Right half of a seed meter's housing. Datum: the cell wheel's axis at the mid-plane, where the left half joins; (forward, up) in mm.

- Inside: a 100 mm cell wheel, and a 61 mm brush at (0, 81). Both reach 38.8 mm out, with 20 mm journals. Grains 2 mm thick mustn't slip past.
- Three rollers, bored 6 mm, carry a belt at (-37, 44), (-88, 0) and (-24, -52).
- An M4 screw clamps cleaning blades at (65, -65).
- A hopper neck, 77 by 153 mm, comes down to height 127, centred 31 forward. A 6 mm pin at (31, 139) holds it.
- A gate, 76 by 1.5 mm, enters from the rear at height 124. An upright M5 bolt on the mid-plane, 72 behind the axis, clamps it.
- M6 bolts at (116, 105) and (74, -12) hold it to a plate 42 mm out. A 4.2 mm tapping screw comes through the left half at (-85, -46).
- Hills fall out below, at least 25 mm wide. Leftover seed must be emptied.
- Wet, muddy; 1,000 a year.

A thousand a year pays for a mould, and this shape carries bearings, slots and ears in one piece. Glass-filled PA6 keeps it stiff.

Walls are 3 mm, so the inner face lies 39 mm from the mid-plane and leaves 0.2 mm beside wheel and brush, far less than a grain. PA6 takes up water, so I'll check that gap after soaking.

Everything is drawn along the shafts' axis, with about 1 degree of draft. The outlet, 33 mm long and 20 mm wide in this half, is formed where the mould's two sides meet on faces leaning 3.5 degrees, which saves a slide. A second opening behind a deflector drains water. Pegs of 5.7 mm carry the belt's rollers, and an ear clamps the blades.

Outside bosses lengthen the brush's bore to 9 mm and the wheel's to 6.5. The bolt ears run the full 42 mm, so the bolts clamp solid plastic. A 25 mm hole in the side, shut by a rubber plug, lets most of the leftover seed out. It can't take the last: its lowest point is at height 23.5, and the chamber's floor falls to about 10 at the wheel. Nor can the wheel run it all out: its cells are 6.8 mm wide at the mid-plane, and the floor is level across 78 mm, so grains stay on both sides. So shut the gate and suck the rest out through the hole.

The model, in CadQuery:

```python
"""Meter right."""

import math
import cadquery as cq

BRUSH_V = 81
JOURNAL = 20
METER_HALF = 42
BULGE_HALF = 28
METER_WALL = 3
METER_DRAFT = 1
MOUTH_V = 150
GATE_V = 124
GATE_BOLT_U = -72
METER = [(112, MOUTH_V), (112, 75, 20), (70, 15, 20), (70, -35, 30), (48, -67, 12), (-42, -67, 12), (-58, -40, 20), (-58, 40, 20), (-50, 70, 20), (-50, MOUTH_V)]
BULGE = [(-30, 108), (-60, 108, 10), (-108, 8, 20), (-102, -24, 20), (-58, -66, 12), (-30, -66)]
SHUT_OFF, GATE_SLOT, GATE_LIP = 3.5, (GATE_V - 0.4, GATE_V + 2.4, 38.5), 2  # degrees of lean where a mould's halves shut on each other; the slot's floor, roof and half width
DEFLECTOR, CHAMBER_FLOOR = [(-6.5, -70), (-3.4, -70), (11.6, -53.6), (9.6, -52)], [(50.4, 7), (80.5, 25), (80, 28), (49.8, 9.8)]
METER_OUTLETS = [(-36, -3, 20), (4, 30, 12)]  # from, to and half width: for the seed, and for chaff and water behind the deflector
BULGE_EDGE, ROOT_R, METER_RIBS = 5, 1, [(-46, -12.5, BRUSH_V), (-54, -14, 45), (-54, -12.5, 0)]
METER_EARS, REAR_EAR, NECK_PIN = [(116, 105), (74, -12)], (-85, -46), (31, 139)
GUARD_ROLLERS = [(57.6, 130), (88, 180), (57.6, 245)]
ROLLER_LONG = 47
DRAIN_AT = (58, 36)
DRAIN_D = 25
BLADE_T = 1
BLADE_GAP = 1.5
BLADE_WAY = 315
BLADE_TAIL = 8
BLADE_SCREW = 92
BLADE_INDEX = 100
EJECTOR = (49, -40)  # the tip of the blades' straight edge, which lies along their slide: at every setting it crosses the rim over the outlet, and ends in the deflector
FAR = 3000


def tan(degrees):
    return math.tan(math.radians(degrees))


def polar(radius, degrees):
    return radius * math.cos(math.radians(degrees)), radius * math.sin(math.radians(degrees))


def rect(u0, u1, v0, v1, r=0):
    return [(u0, v0, r), (u1, v0, r), (u1, v1, r), (u0, v1, r)]


def outline(points, plane="XY", z=0):
    """A closed wire through corners (u, v) or (u, v, radius)."""
    if sum(a[0] * b[1] - a[1] * b[0] for a, b in zip(points, points[1:] + points[:1])) < 0:
        points = points[::-1]
    corners, runs = [cq.Vector(p[0], p[1]) for p in points], []
    for k, (c, p) in enumerate(zip(corners, points)):
        r = p[2] if len(p) > 2 else 0
        if r:
            a, b = (corners[k - 1] - c).normalized(), (corners[(k + 1) % len(corners)] - c).normalized()
            half = math.acos(a.dot(b)) / 2
            runs.append([c + a * (r / math.tan(half)), c + (a + b).normalized() * (r / math.sin(half) - r), c + b * (r / math.tan(half))])
        else:
            runs.append([c])
    last = runs[-1][-1]
    wire = cq.Workplane(plane, origin=(0, 0, z)).moveTo(last.x, last.y)
    for run in runs:
        if (run[0] - last).Length > 1e-6:
            wire = wire.lineTo(run[0].x, run[0].y)
        if len(run) == 3:
            wire = wire.threePointArc((run[1].x, run[1].y), (run[2].x, run[2].y))
        last = run[-1]
    return wire.close()


def peg(d, start, end, at, draft=0.5, root=0):
    """A drafted boss or cored hole, d across at its start and narrower toward its end; root: the radius at its foot."""
    sunk = start - math.copysign(root, end - start)
    foot = [(0, sunk), (d / 2 + 1.2 * root, sunk), (d / 2 + 1.2 * root, start)] if root else [(0, start)]
    profile = [*foot, (d / 2, start, root), (d / 2 - abs(end - start) * tan(draft), end), (0, end)]
    body = outline(profile, "XZ").revolve(360, (0, 0, 0), (0, 1, 0)).val()
    return cq.Workplane("XY").pushPoints(at).eachpoint(lambda loc: body.moved(loc))


def blend(part, radius, points):
    """Rounds the edge that lies nearest to each point."""
    edges = part.edges().vals()
    nearest = [min(edges, key=lambda e: e.distance(cq.Vertex.makeVertex(*point))) for point in points]
    return part.newObject(nearest).fillet(radius)


def round_roots(part, z):
    """Rounds the feet of the ribs that stand on the face at this level."""
    base = part.faces("|Z").filter(lambda f: abs(f.Center().z - z) < 0.01).val()
    return part.newObject([edge for foot in base.innerWires() for edge in foot.Edges()]).fillet(ROOT_R)


def hollow(shape, deep, draft, radius):
    """The room inside a moulded cover, rounded where its walls meet the floor."""
    return shape.extrude(deep, taper=draft).faces(">Z").edges().fillet(radius)


BLADE = cq.Plane((0, 0, 0), (*polar(1, BLADE_WAY), 0), (0, 0, 1))  # x along the cleaner's slide
BLADE_FACE, BLADE_EAR = BLADE_GAP / 2 + BLADE_T, 5.5


def gate_lip():
    """The leaning land in which the gate's slot opens."""
    rear = METER[-1][0] - GATE_LIP
    return outline(rect(rear, rear + 12, GATE_V - 3.5, GATE_V + 7)).extrude(METER_HALF - 1, taper=SHUT_OFF)


def meter_outside():
    body = outline(BULGE).extrude(BULGE_HALF, taper=METER_DRAFT)
    body = body.faces(">Z").edges("not >X").fillet(BULGE_EDGE)
    body = body.union(outline(METER).extrude(METER_HALF, taper=METER_DRAFT))
    body = blend(body, METER_WALL / 2, [(min(METER)[0], 0, BULGE_HALF)])
    mouth = [(MOUTH_V, 0), (MOUTH_V, METER_HALF), (MOUTH_V - METER_HALF * tan(SHUT_OFF), METER_HALF)]
    body = body.cut(cq.Workplane("YZ").polyline(mouth).close().extrude(FAR, both=True))  # the mouth's edge leans
    body = body.union(gate_lip())
    body = body.union(outline(rect(-92, -48, GATE_V - 4, GATE_V)).extrude(METER_HALF - 1, taper=0.5))  # shelf for the gate
    body = body.union(peg(14, 0, METER_HALF, METER_EARS))
    body = blend(body, METER_WALL / 2, [(u - 4.4, v + s * 5.2, METER_HALF / 2) for u, v in METER_EARS for s in (-1, 1)] + [(METER[-1][0], GATE_V - 4, METER_HALF / 2)])
    body = body.union(peg(12, 0, 10, [REAR_EAR]))
    body = body.union(outline(rect(76.5, BLADE_INDEX, -BLADE_TAIL, BLADE_TAIL, 2), BLADE).extrude(BLADE_EAR, taper=METER_DRAFT))  # the cleaner is clamped to this ear
    for u0, u1, v in METER_RIBS:
        body = body.union(outline(rect(u0, u1, v - 1, v + 1), z=METER_HALF).extrude(5, taper=METER_DRAFT))
    body = round_roots(body, METER_HALF)
    return body.union(peg(JOURNAL + 7, METER_HALF, METER_HALF + 6, [(0, 0), (0, BRUSH_V)], root=ROOT_R))


def meter_room():
    """The inside of a half, less its ribs, with a radius at the foot of each wall and rib."""
    floor = METER_HALF - METER_WALL
    room = cq.Workplane("XY").circle(FAR / 2).extrude(floor)
    for rib in (DEFLECTOR, CHAMBER_FLOOR):  # the deflector turns the hill rearward
        room = room.cut(outline(rib).extrude(floor, taper=0.5).mirror("XY").translate((0, 0, floor)))
    low, high = BRUSH_V + 33, GATE_V - 1.4
    baffle = (
        cq.Workplane("XY", origin=(0, (low + high) / 2, 0))
        .rect(2, high - low + 2)
        .workplane(offset=floor)
        .rect(2.8, high - low + 2.8)
        .loft(ruled=True)
    )
    room = room.cut(baffle)  # baffle over the brush
    room = round_roots(room, floor)
    inside = outline([(u, v + 10 * (v == MOUTH_V), *r) for u, v, *r in METER]).offset2D(-METER_WALL)
    return room.intersect(hollow(inside, floor, METER_DRAFT, METER_WALL / 2))


floor = METER_HALF - METER_WALL
slot = gate_lip().intersect(outline(rect(GATE_BOLT_U, 0, *GATE_SLOT[:2])).extrude(GATE_SLOT[2], taper=0.5))

half = meter_outside().cut(meter_room())
half = half.cut(hollow(outline(BULGE).offset2D(-METER_WALL), BULGE_HALF - METER_WALL, METER_DRAFT, BULGE_EDGE - METER_WALL))
foot = min(v for _, v, *_ in METER)
for u0, u1, wide in METER_OUTLETS:
    half = half.cut(outline(rect(u0, u1, foot - 5, foot + 5.5)).extrude(wide, taper=SHUT_OFF))
half = half.cut(outline(rect(EJECTOR[0] - 9, EJECTOR[0], EJECTOR[1] - 0.3, EJECTOR[1] + 15), BLADE).extrude(BLADE_FACE + 0.3))  # the blades' tips slide through the deflector
half = half.cut(slot)
half = half.cut(cq.Workplane("XZ", origin=(GATE_BOLT_U, GATE_V + 1, 0)).circle(5.5 / 2).extrude(6))
half = half.cut(outline(rect(70, BLADE_INDEX + 1, -BLADE_TAIL - 0.3, BLADE_TAIL + 0.3), BLADE).extrude(BLADE_FACE))

rollers = [polar(*r) for r in GUARD_ROLLERS]
half = half.union(peg(6.8, floor, ROLLER_LONG / 2 + 0.25, rollers[::2], root=ROOT_R))
half = half.union(peg(5.7, BULGE_HALF - METER_WALL, 10, rollers[::2]))
half = half.union(peg(5.7, BULGE_HALF - METER_WALL, 10, rollers[1:2], root=ROOT_R))

half = half.cut(peg(7.4, 0, METER_HALF, METER_EARS))
half = half.cut(peg(3.5, 0, 10, [REAR_EAR]))
half = half.cut(cq.Workplane("XY").center(*NECK_PIN).circle(6.6 / 2).extrude(FAR, both=True))
half = half.cut(peg(JOURNAL + 0.4, floor, METER_HALF + 3.5, [(0, 0)]))
half = half.cut(peg(JOURNAL + 0.4, floor, METER_HALF + 6.5, [(0, BRUSH_V)]))
half = half.cut(cq.Workplane(BLADE).center(BLADE_SCREW, 0).circle(4.5 / 2).extrude(FAR, both=True))
half = half.cut(cq.Workplane("XY").center(*DRAIN_AT).circle(DRAIN_D / 2).extrude(FAR, both=True))  # for the seed that is left over

result = half
```
